The exposure time of our shutter is set by a needle valve, and the user turns the needle with this dial. Marks for 1/25, 1/50 and 1/100 s must come under a fixed index when the needle is unscrewed 90°, 150° and 210° from its seat. Unscrewing is counter-clockwise.

Datum: the needle's axis, and the shutter cover's front face. The needle has an M3 × 0.5 thread and a knurled stem, 3.0 mm across, from 0.1 to 3.1 mm above the cover when seated. Where the thread starts varies, so the dial's angle is settled at assembly. A sprung index rubs at radius 7, straight up. A light spring, 4.1 mm outside, pushes from below.

The cover lies under part of the dial only: its straight edge passes 2.2 mm from the axis, on the side 194° clockwise from the index.

The dial must not turn past the seat or much beyond 210°. 1,000 a year.

The dial is a brass disc, 14 mm across and 1.3 thick, so that its rim meets the index. It is turned, drilled in a jig and nickelled.

Its 2.95 mm bore presses onto the 3.0 mm stem, so it can be fixed at any angle once the needle has found its seat. A hub, 5 mm across, lengthens the grip to the stem's full 3 mm.

The marks are shallow 1 mm dimples at radius 5.8, placed 90°, 150° and 210° clockwise from the index with the needle seated. Unscrewing brings each one up in turn.

The cover's edge serves as the stop. An M1.6 thread at radius 5, 120° clockwise from the index, takes a small screw that reaches below the disc. Its flank meets the edge when the screw's centre is 1.4 mm from the axis line, 16° below it on either side. The dial can therefore turn 180 + 2 × 16 = 212°, just past the last mark.

The model, in CadQuery:

```python
"""Speed dial. Pressed on after the needle has found its seat, which sets the marks; its screw meets the edge of the shutter's cover both ways.

The origin is on the needle's axis, 5.75 mm below the cover's front face; +Z points out of that face, and the index stands 14 degrees counter-clockwise from +Y.
"""

from math import cos, radians, sin
import cadquery as cq

TILT = -14
CASE_H = 12.2
COVER_T = 2
BRAKE_Z = 8.45
DIAL_R = 7
DIAL_MARKS = (90, 150, 210)
DIAL_BORE = 2.95
DIAL_HUB_R = 2.5
DIAL_HUB_L = 3


def polar(r, angle):
    return (r * cos(radians(angle)), r * sin(radians(angle)))


DIAL_Z = CASE_H + COVER_T + 0.1 - BRAKE_Z
DIAL_T = 1.3
DIAL_STOP = polar(5, -16)
DIAL_STOP_D = 1.6
MARK_D = 1
MARK_DEPTH = 0.1

# Disc and hub
dial = (
    cq.Workplane("XY", origin=(0, 0, DIAL_Z))
    .circle(DIAL_R)
    .extrude(DIAL_T)
    .faces(">Z")
    .workplane()
    .circle(DIAL_HUB_R)
    .extrude(DIAL_HUB_L - DIAL_T)
    .faces(">Z")
    .chamfer(0.3)
    .faces(">Z")
    .workplane()
    .hole(DIAL_BORE)
)

# Threaded hole for the stop screw, right through the disc
stop = (
    cq.Workplane("XY", origin=(0, 0, DIAL_Z))
    .pushPoints([DIAL_STOP])
    .circle(DIAL_STOP_D / 2)
    .extrude(DIAL_T)
)
dial = dial.cut(stop)

# Marks, with their drill points
mark = (
    cq.Workplane("XZ")
    .polyline([(0, 0), (MARK_D / 2, 0), (MARK_D / 2, -MARK_DEPTH), (0, -MARK_DEPTH - 0.3 * MARK_D)])
    .close()
    .revolve(360, (0, 0), (0, 1))
)
for a in DIAL_MARKS:
    dial = dial.cut(mark.translate((*polar(DIAL_R - 1.2, 90 - TILT - a), DIAL_Z + DIAL_T)))

result = dial
```
